- Hangs the pan motor of an antenna tracker in its housing and sets its distance from a gear wheel.
- Datum: pan axis, at the motor's front face; z up, y toward the motor.
- Motor below, 120 g, 35 square: axis at y 21.25, adjustable by 0.3 either way; four M3 threads on a 26 square, pilot 22 across and 2 high.
- Housing above, at z 2: M2 threads at (±19.7, 6), (±19.7, 25); side walls at x ±22.
- A nut, 16.2 across corners, turns on the pan axis from z 1.2 up, and wires leave the shaft below it.
- Leads up to 3.3 thick pass at (±19.8, 16).
- Below the plate: a sensor board, M2 screws at (±11.8, −12.3), and a cable clip, M2 at (12.3, −4.6).
- The board's home sensor, at (−4.3, −11.7), looks up past the plate at a vane under the gear wheel.
- Gear force 25 N. 500 a year, in a damp housing.

All neighbours meet this part on two parallel planes, so a flat plate is enough. It is laser-cut from 2 mm 5052-H32 sheet, and only three small threads are tapped afterwards. At 2 mm the motor's pilot ends flush with the top, and the M2 threads have five turns.

The four housing holes are slots, 2.2 mm wide, that let the plate slide 0.3 mm either way along y. The fitter sets the gear mesh and then tightens the screws.

The plate reaches the housing only with four ears, which end 0.2 mm short of the walls. Between them the edge follows the motor at x ±17.5 and leaves the channels for the leads open.

Two prongs run forward to carry the sensor board and the clip. The 15 mm gap between them keeps the home sensor's view of its vane open. Between them, a cut of 9 mm radius clears the nut by 0.9 mm. Only a 1.15 mm web would remain between this cut and the pilot hole, so I cut it away.

CAD program (build123d, mm):

```python
"""Motor plate."""

from build123d import *

CLEAR, CLOSE = {2: 2.4, 3: 3.4}, {2: 2.2, 3: 3.2}  # clearance holes, ISO 273 medium and fine
SENSOR_SCREWS = [(11.8, -12.3), (-11.8, -12.3)]
MODULE = 0.5
PINION_TEETH = 17
WHEEL_TEETH = 68
MOTOR_Y = MODULE * (PINION_TEETH + WHEEL_TEETH) / 2
MOTOR_S = 35
MOTOR_HOLES = 26
MOTOR_PILOT = 22
MOTOR_SCREWS = [(a * MOTOR_HOLES / 2, MOTOR_Y + b * MOTOR_HOLES / 2) for a, b in ((1, 1), (-1, 1), (-1, -1), (1, -1))]
PLATE_T = 2
PLATE_SCREWS = [(s * 19.7, y) for y in (6, 25) for s in (1, -1)]
MESH_SETTING = 0.6  # the plate slides this far on its screws to set the gears' backlash
PLATE_EAR_R, PLATE_PRONG_X, PLATE_PRONG_Y, PLATE_GAP, PLATE_NUT_R = 2.1, 15, -15, 15, 9
CLIP_AT = (12.3, 0.2)
CLIP_REACH = 4.8
CLIP_SCREW = (CLIP_AT[0], CLIP_AT[1] - CLIP_REACH)
SUB = Mode.SUBTRACT


def rounded_polygon(corners):
    """A polygon of (x, y, radius) corners."""
    with BuildSketch(mode=Mode.PRIVATE) as shape:
        with BuildLine():
            Polyline(*[c[:2] for c in corners], close=True)
        make_face()
        for x, y, r in corners:
            if r:
                fillet(shape.vertices().sort_by_distance((x, y, 0))[0], r)
    return shape.sketch


def motor_plate_outline():
    side, rear, ear_x = MOTOR_S / 2, MOTOR_Y + MOTOR_S / 2, PLATE_SCREWS[0][0] + PLATE_EAR_R
    front_ear, rear_ear = PLATE_SCREWS[0][1], PLATE_SCREWS[2][1]
    half = [(PLATE_GAP / 2, PLATE_PRONG_Y, 1), (PLATE_PRONG_X, PLATE_PRONG_Y, 2), (PLATE_PRONG_X, 0, 2), (ear_x, front_ear - 3.5, 2), (ear_x, front_ear + 3.5, 2), (side, front_ear + 3.5, 1),
            (side, rear_ear - 3, 1), (ear_x, rear_ear - 3, 2), (ear_x, rear_ear + 2.8, 2), (side - 0.5, rear_ear + 2.8, 1), (side - 0.5, rear - 1, 3)]
    with BuildSketch(mode=Mode.PRIVATE) as plate:
        add(rounded_polygon([*half, *[(-x, y, r) for x, y, r in half[::-1]], (-PLATE_GAP / 2, 0, 0), (PLATE_GAP / 2, 0, 0)]))
        Circle(PLATE_NUT_R, mode=SUB)
        with Locations((0, MOTOR_Y / 2)):
            Rectangle(PLATE_GAP - 2, MOTOR_Y, mode=SUB)
        for spots, d in (([(0, MOTOR_Y)], MOTOR_PILOT + 0.2), (MOTOR_SCREWS, CLEAR[3])):
            with Locations(*spots):
                Circle(d / 2, mode=SUB)
        with Locations(*PLATE_SCREWS):
            SlotCenterToCenter(MESH_SETTING, CLOSE[2], rotation=90, mode=SUB)
    return plate.sketch


with BuildPart() as plate:
    extrude(motor_plate_outline(), amount=PLATE_T, dir=(0, 0, 1))
    with Locations(*SENSOR_SCREWS, CLIP_SCREW):
        Hole(2 / 2)

result = plate.part
```
